Design the fixed axle of a motorised roller (10,000 a year), which holds the stator and two 6004 bearings and brings in a 6.5 mm cable through an M12 x 1.5 gland in its outer end. From the tube's end, inward positive, a 6 mm frame plate with an upright 16 mm slot lies from -22 to -16 mm between two 10 mm M20 x 1.5 nuts and a 3 mm washer; a 20 mm seal sits at 0 to 7, bearings at 11 to 23 and 263 to 275, a sensor holder of 25.6 mm bore at 58 to 64, and the 21 mm bore stator at 70 to 250 with a 4 x 4 x 20 key on top, centred at 235. DIN 471 20 x 1.2 circlips stand at 9.8 to 11 and 256.8 to 258, the second one backing a 1 mm shim and a 4 mm wave spring, the cable's cores leave up and down between bearing and sensor holder, and the axle takes 1,000 N at the first bearing and 11 N·m.

C45 bright bar of 25.4 mm suits this, because the bar's own skin can stay as the collar from 23 to 70 mm. That collar stops the first bearing on one side and the stator on the other. The rest is turned, milled, ground at the seats and zinc plated.

Everything on the cable side passes over the thread, so its crests are 19.95 mm, under the 20 mm journal. The flats are 16 mm apart, 1.1 mm below the thread's root, and bear on solid steel. At the plate, 33 mm from the bearing's centre, bending is 33,000 / 480 = about 69 MPa.

A 10.5 mm bore takes the cable as far as a window 26 mm long and 11 mm wide, cut through the collar, where the shaft is thickest. Its mouths lie on flats and are rounded R1.5, so that they don't cut the cores. The stator seat is 20.97 mm for retaining compound, and the grinding wheel has a 2 mm run-out at each end of the collar.

A centre hole in the inner end, DIN 332 A 3.15 x 6.7, is drilled before turning. By it the shaft is held for grinding, and against the magnets' pull when the rotor is slid on. With a plain end, the shaft would be held at its thread alone, and 288 mm of it would overhang.

The model, in CadQuery:

```python
"""Main shaft. z runs inward from the tube's end, and x points up."""

import math
import cadquery as cq

LEAD = 1.5
LEAD_DROP = round(LEAD * math.tan(math.radians(15)), 1)
CORE_PLAY = 0.03
RING_PLAY = 0.02
MOTOR_JOURNAL = 20  # 6004
BEARING_W = 12
SHAFT_CLIP = (19, 1.2, 2.6, 4, 2, 3.6)
CLIP_PLAY = 0.1
MOTOR_SHIM = (20, 28, 1)
WAVE_H = 4
CAP_EDGE = 0.5
MOTOR_L = 278
END_FLANGE_T = 11
INNER_FLANGE_T = 3
CORE_BORE = 21
CORE_Z = 70
CORE_L = 180
SHAFT_OUT, SHAFT_END, SHAFT_FLATS = 37, 282, 16
CENTRE_D, CENTRE_MOUTH_D, CENTRE_L = 3.15, 6.7, 5.9  # DIN 332 A
CENTRE_CONE_L = (CENTRE_MOUTH_D - CENTRE_D) / 2 / math.tan(math.radians(30))
THREAD_D = 20
THREAD_EDGE = 1.2
THREAD_Z = -6
RELIEF_D = 17.7
CREST_D = THREAD_D - 0.05  # 6g; when plated it still clears the bearing's bore
CONE_Z, JOURNAL_Z = -3.5, -0.5  # the lead-in for bearing and seal
COLLAR_D, COLLAR_Z = 25.4, END_FLANGE_T + BEARING_W  # the collar stays as the bright bar
UNDERCUT, UNDERCUT_L = 0.5, 2  # run-outs for the grinding wheel
PASSAGE_D = 10.5
GLAND_D = 12
GLAND_TAP_L = 10
WINDOW_Z, WINDOW_L, WINDOW_W, WINDOW_ROUND, WINDOW_FLAT, WINDOW_FLAT_L = 41, 26, 11, 1.5, 10, 30
WINDOW_SPAN = WINDOW_Z - WINDOW_FLAT_L / 2, WINDOW_Z + WINDOW_FLAT_L / 2
KEY_W = 4
KEY_L = 20
KEY_Z = 235
KEY_DEPTH = 2.5
WAVE_Z = MOTOR_L - INNER_FLANGE_T - BEARING_W - WAVE_H  # preloads both motor bearings against their shoulders
SHIM_Z = WAVE_Z - MOTOR_SHIM[2]
OUTER_CLIP_Z, INNER_CLIP_Z = END_FLANGE_T - SHAFT_CLIP[1], SHIM_Z - SHAFT_CLIP[1]


def clip_groove(clip, z):
    return clip[0], z, z + clip[1] + CLIP_PLAY


OUTER_GROOVE, INNER_GROOVE = clip_groove(SHAFT_CLIP, OUTER_CLIP_Z - CLIP_PLAY), clip_groove(SHAFT_CLIP, INNER_CLIP_Z)
JOURNAL_UNDERCUT = MOTOR_JOURNAL - UNDERCUT, COLLAR_Z - UNDERCUT_L, COLLAR_Z
CORE_UNDERCUT = CORE_BORE - UNDERCUT, CORE_Z, CORE_Z + UNDERCUT_L
CORE_SEAT_D = CORE_BORE - CORE_PLAY
RING_SEAT_D = MOTOR_JOURNAL - RING_PLAY


def boss(d, start, end):
    """The profile points (radius, z) of a cylindrical length."""
    return [(d / 2, start), (d / 2, end)]


def bore(d, start, end):
    return cq.Workplane("XY", origin=(0, 0, start)).circle(d / 2).extrude(end - start)


def flats(turn, reach, start, end):
    """Cutters for two opposite flats, the first one at this angle."""
    return (
        cq.Workplane("XY", origin=(0, 0, start))
        .polarArray(1.5 * reach, turn, 360, 2)
        .rect(reach, 2 * reach)
        .extrude(end - start)
    )


profile = [
    (0, -SHAFT_OUT),
    (CREST_D / 2 - THREAD_EDGE, -SHAFT_OUT),
    *boss(CREST_D, -SHAFT_OUT + THREAD_EDGE, THREAD_Z),  # M20 x 1.5, ISO 261
    *boss(RELIEF_D, THREAD_Z, CONE_Z),
    *boss(MOTOR_JOURNAL, JOURNAL_Z, OUTER_GROOVE[1]),
    *boss(*OUTER_GROOVE),
    *boss(MOTOR_JOURNAL, OUTER_GROOVE[2], JOURNAL_UNDERCUT[1]),  # locating 6004, h5: this ring and its load stand still
    *boss(*JOURNAL_UNDERCUT),
    *boss(COLLAR_D, COLLAR_Z, CORE_Z),
    *boss(*CORE_UNDERCUT),
    *boss(CORE_SEAT_D, CORE_UNDERCUT[2], CORE_Z + CORE_L),
    (CORE_SEAT_D / 2 - LEAD_DROP, CORE_Z + CORE_L + LEAD),
    *boss(RING_SEAT_D, CORE_Z + CORE_L + LEAD, INNER_GROOVE[1]),
    *boss(*INNER_GROOVE),
    *boss(RING_SEAT_D, INNER_GROOVE[2], SHAFT_END - CAP_EDGE),  # floating 6004
    (RING_SEAT_D / 2 - CAP_EDGE, SHAFT_END),
    (CENTRE_MOUTH_D / 2, SHAFT_END),  # centre hole, for grinding and for sliding the rotor on
    *boss(CENTRE_D, SHAFT_END - CENTRE_CONE_L, SHAFT_END - CENTRE_L),
    (0, SHAFT_END - CENTRE_L),
]

window = (
    cq.Workplane("YZ", origin=(0, 0, WINDOW_Z))
    .slot2D(WINDOW_L, WINDOW_W, 90)  # phase cores leave upward, signal cores downward
    .extrude(COLLAR_D, both=True)
)
key_seat = (
    cq.Workplane("YZ", origin=(CORE_BORE / 2 - KEY_DEPTH, 0, KEY_Z))
    .slot2D(KEY_L, KEY_W, 90)
    .extrude(KEY_W)
)


def mouth(x):
    """Selects the window's edges in the flat at this x."""
    return cq.selectors.BoxSelector(
        (x - 0.1, -WINDOW_W / 2 - 0.5, WINDOW_Z - WINDOW_L / 2 - 0.5),
        (x + 0.1, WINDOW_W / 2 + 0.5, WINDOW_Z + WINDOW_L / 2 + 0.5),
    )


result = (
    cq.Workplane("XZ")
    .polyline(profile)
    .close()
    .revolve(360, (0, 0), (0, 1))
    .cut(bore(PASSAGE_D, -SHAFT_OUT, WINDOW_Z))
    .cut(bore(GLAND_D, -SHAFT_OUT, GLAND_TAP_L - SHAFT_OUT))  # M12 x 1.5, EN 60423
    .cut(flats(90, SHAFT_FLATS / 2, -SHAFT_OUT, THREAD_Z))  # well under the thread's root; they pass the torque to the frame's slot
    .cut(flats(0, WINDOW_FLAT, *WINDOW_SPAN))
    .cut(window)
    .edges(mouth(WINDOW_FLAT) + mouth(-WINDOW_FLAT))
    .fillet(WINDOW_ROUND)
    .cut(key_seat)
)
```
